This removable deck plate closes an equipment bay in a heavy carrier. A load's foot may stand anywhere on it: 7.5 t on 100 x 100 mm. Datum: the plate's middle, x lengthwise, y across, in mm.
- The opening is 720 wide between two beams. Along x the joints with the next plates lie at -500 and 500.
- The top must be flush, with nothing standing out.
- Ledges 25 wide support both long sides, with M6 threads at x -245, 80 and 405, y ± 347.5. Their height will be set to suit the plate.
- Cross supports below: x -500 to -490, -333 to -325, and 474 to 500
- Four ribs, 15 thick, are welded below at x -165, 0, 165 and 330. Together they weigh 22 kg.
- A crane lifts the plate off for service.
- 80 a year.

The foot load sets the thickness. The widest clear gap between supports is 157 mm. A 73.6 kN foot there gives 73.6/4 x (157 - 50) = 2.0 kN m, spread over about 257 mm of plate. In 14 mm that is 235 MPa, so I use S355 rather than mild steel.

The blank is laser-cut to 998 x 716 mm, leaving 2 mm at each joint and beside each beam. Six M6 holes are countersunk to keep the deck flush. They only hold the plate down; the load goes straight into the supports.

Plate and ribs weigh about 100 kg, so two M10 threads at x ± 250 take eye bolts for the crane. The top edges are broken 0.3 mm.

The model, in CadQuery:

```python
"""Bay cover."""

import cadquery as cq

BOTH = (1, -1)
CLEAR = {3: 3.4, 4: 4.5, 5: 5.5, 6: 6.6, 8: 9, 10: 11, 12: 13.5, 16: 17.5, 20: 22}  # ISO 273 medium
COUNTERSINK = 2.24  # ISO 10642 head, in diameters
EDGE_BREAK = 0.3  # on cut edges that a hand meets
WIDTH = 1800
SIDE = WIDTH / 2
BEAM_W = 120
INNER = SIDE - BEAM_W
SPINE = BEAM_W / 2
BAY_W = INNER - SPINE
PANEL_SPLIT, SEAM = 1000, 2
DECK_T = 14
LEDGE, LEDGE_SCREWS = 25, [255 + 325 * k for k in range(3)]  # the square section on which a bay cover lies
EYE_THREAD = 10
EYES = [(-250, 0), (250, 0)]

BAY_COVER_SCREWS = [(x - PANEL_SPLIT / 2, s * (BAY_W - LEDGE) / 2) for s in BOTH for x in LEDGE_SCREWS]
length = PANEL_SPLIT
screws = BAY_COVER_SCREWS

result = (
    cq.Workplane("XY")
    .box(length - SEAM, BAY_W - 2 * SEAM, DECK_T, centered=(True, True, False))
    .edges("|Z")
    .fillet(3)
    .faces(">Z")
    .edges()
    .chamfer(EDGE_BREAK)
    .faces(">Z")
    .workplane(origin=(0, 0, DECK_T))
    .pushPoints(screws)
    .cskHole(CLEAR[6], COUNTERSINK * 6, 90)
    .pushPoints(EYES)
    .hole(EYE_THREAD)
)
```
